On a gas cutting carriage the torch is moved across by a sliding steel tube. This toothed strip lets a hand knob drive the tube. Places are measured along the tube from its zero mark, heights from its axis.
- Tube 30 mm outside, 3.5 mm wall, with a flat-bottomed groove 8 mm wide whose floor is at 13.5 mm.
- Steel pinion: 12 teeth, module 1, profile shift 0.3, axis at 23.3 mm, 10 mm wide. It must find teeth from −77 to 205 mm, which leaves room for setting the torch's carrier further out on the tube, and be stopped at −77.
- The strip also runs in a slot of the aluminium clamp, 8.1 mm wide, up to 18.15 mm high and 89 mm long, from 51 mm before the pinion to 38 mm beyond it. There it keeps the tube from turning against 2 N m.
- Feed force up to 100 N. Greased, dusty, unsealed.
- One per machine, 3,000 a year.

The slot and the pinion fix the section: 8 mm wide and 4.5 mm high, so its top stands at 18 mm, 0.15 mm below the slot's roof. I saw it from brass flat bar and mill the teeth. Brass runs well against a steel pinion and an aluminium slot with only grease.

The strip is 320 mm long, from −93 to 227 mm. The gaps stop short of both ends, and the pinion runs up against the plain end as its stop.

Turning the tube with 2 N m puts about 125 N on the slot's side. At the stop 54 mm of the strip is still in the slot, and with the tooth gaps taken off it bears over about 54 x 2.4 mm, or 1 MPa.

The groove leaves just 2 mm of tube wall, too little to trust two M2.5 screws with the feed. The countersunk screws at the ends only hold the strip down. Four 2 mm pins take the push, in holes placed in tooth gaps so that the pins can sit below the roots.

CAD program (build123d, mm):

```python
"""Cross rack. It lies along y, with places as on the tube; its back is on z = 0, 13.5 mm above the tube's axis."""

import math
from dataclasses import dataclass
from build123d import *

Y = Vector(0, 1, 0)
Z = Vector(0, 0, 1)
COARSE = {2.5: 0.45, 3: 0.5, 4: 0.7, 5: 0.8, 6: 1, 8: 1.25}
CLEARANCE = {2.5: 2.9, 3: 3.4, 4: 4.5, 5: 5.5, 6: 6.6, 8: 9}


def tan(degrees):
    return math.tan(math.radians(degrees))


@dataclass(frozen=True)
class Drilled:
    """A hole from `at`, `depth` deep at its full diameter; tapped, reamed or countersunk if said."""

    at: Vector
    along: Vector
    d: float
    depth: float
    tap: float = 0
    pitch: float = 0
    tap_depth: float = 0
    reamed: bool = False
    countersink: float = 0
    flat: bool = False


def tapped(at, along, thread, length, pitch=None):
    """A tapped hole, drilled three pitches deeper than its thread."""
    pitch = pitch or COARSE[thread]
    return Drilled(Vector(at), along, round((thread - pitch + 0.001) * 10) / 10, length + 3 * pitch, thread, pitch, length)


def clear(at, along, thread, depth, countersunk=False):
    return Drilled(Vector(at), along, CLEARANCE[thread], depth, countersink=2.24 * thread * countersunk)


@dataclass(frozen=True)
class Round:
    """A turned shape about z: corners (diameter, z) from the bottom up; a third number is the radius of the arc that ends there."""

    outside: tuple
    inside: tuple = ()


FEED_M = 1
FEED_BACKLASH = 0.1
RACK_W = 8
RACK_PITCH = math.pi * FEED_M
CROSS_RACK = dict(height=4.5, start=-93, length=320, gaps=(-78, 212), screws=(-86, 220), thread=2.5, pins=range(-8, 53, 20))  # places along the bar; pins: the gaps that have one
RACK_PIN = (2, 8)


def rack_holes(rack, floor, along):
    """The screws and pins of a rack whose teeth look along +z: in the rack, and in its bar."""
    places, pins, thread = [along * place for place in rack["screws"]], [along * gap * RACK_PITCH + Z * floor for gap in rack["pins"]], rack["thread"]
    in_rack = [*(clear(p + Z * (floor + rack["height"]), -Z, thread, rack["height"] + 1, True) for p in places), *(Drilled(p, Z, RACK_PIN[0], rack["height"] + 1, reamed=True) for p in pins)]
    return in_rack, [*(tapped(p + Z * floor, -Z, thread, 6.5) for p in places), *(Drilled(p, -Z, RACK_PIN[0], 4, reamed=True) for p in pins)]


def frame(at, along, across=None):
    return Plane(Vector(at), x_dir=across, z_dir=along)


def polygon(plane, corners, radius=0):
    with BuildSketch(plane) as sketch:
        with BuildLine():
            Polyline(*corners, close=True)
        make_face()
        if radius:
            fillet(sketch.vertices(), radius)
    return sketch.sketch


def lathed(shape, plane=Plane.XY):
    """A turned shape about the plane's z."""
    inside = shape.inside or ((0, shape.outside[0][1]), (0, shape.outside[-1][1]))
    corners = [*shape.outside, *inside[::-1], shape.outside[0]]
    with BuildPart() as solid:
        with BuildSketch(Plane.XZ):
            with BuildLine():
                for (d0, z0, *_), (d1, z1, *radius) in zip(corners, corners[1:]):
                    if radius:
                        RadiusArc((d0 / 2, z0), (d1 / 2, z1), -radius[0])
                    elif math.hypot(d1 - d0, z1 - z0) > 1e-6:
                        Line((d0 / 2, z0), (d1 / 2, z1))
            make_face()
        revolve(axis=Axis.Z)
    return solid.part.moved(plane.location)


def drill(holes, where=Location()):
    """Takes the holes out of the piece that is being built."""
    cuts = []
    for hole in holes:
        mouth, lead = hole.tap or hole.d, 0 if hole.flat else 1.5
        corners = [(hole.countersink, 0), (mouth, (hole.countersink - mouth) / 2)] if hole.countersink else [(mouth, -lead)]
        if hole.tap:
            corners += [(hole.tap, hole.tap_depth), (hole.d, hole.tap_depth)]
        corners += [(hole.d, hole.depth), (0, hole.depth + (0 if hole.flat else hole.d / 2 / tan(59)))]
        cuts.append(lathed(Round(tuple(corners)), frame(hole.at, hole.along)).moved(where))
    if cuts:
        add(cuts, mode=Mode.SUBTRACT)


def rack_gaps(rack):
    """The middles of a rack's gaps; one lies at 0."""
    first, last = (round(place / RACK_PITCH) for place in rack["gaps"])
    return [k * RACK_PITCH for k in range(first, last + 1)]


rack = CROSS_RACK

top, half, start, end = rack["height"], RACK_PITCH / 4 + FEED_BACKLASH / 2, rack["start"], rack["start"] + rack["length"]
mouth, floor, root = half + FEED_M * tan(20), half - 1.25 * FEED_M * tan(20), top - 2.25 * FEED_M
teeth = [corner for y in rack_gaps(rack) for corner in ((y - mouth, top), (y - floor, root), (y + floor, root), (y + mouth, top))]
with BuildPart() as piece:
    extrude(polygon(Plane.YZ, ((start, 0), (start, top), *teeth, (end, top), (end, 0))), amount=RACK_W / 2, both=True)
    drill(rack_holes(rack, 0, Y)[0])

result = piece.part
```
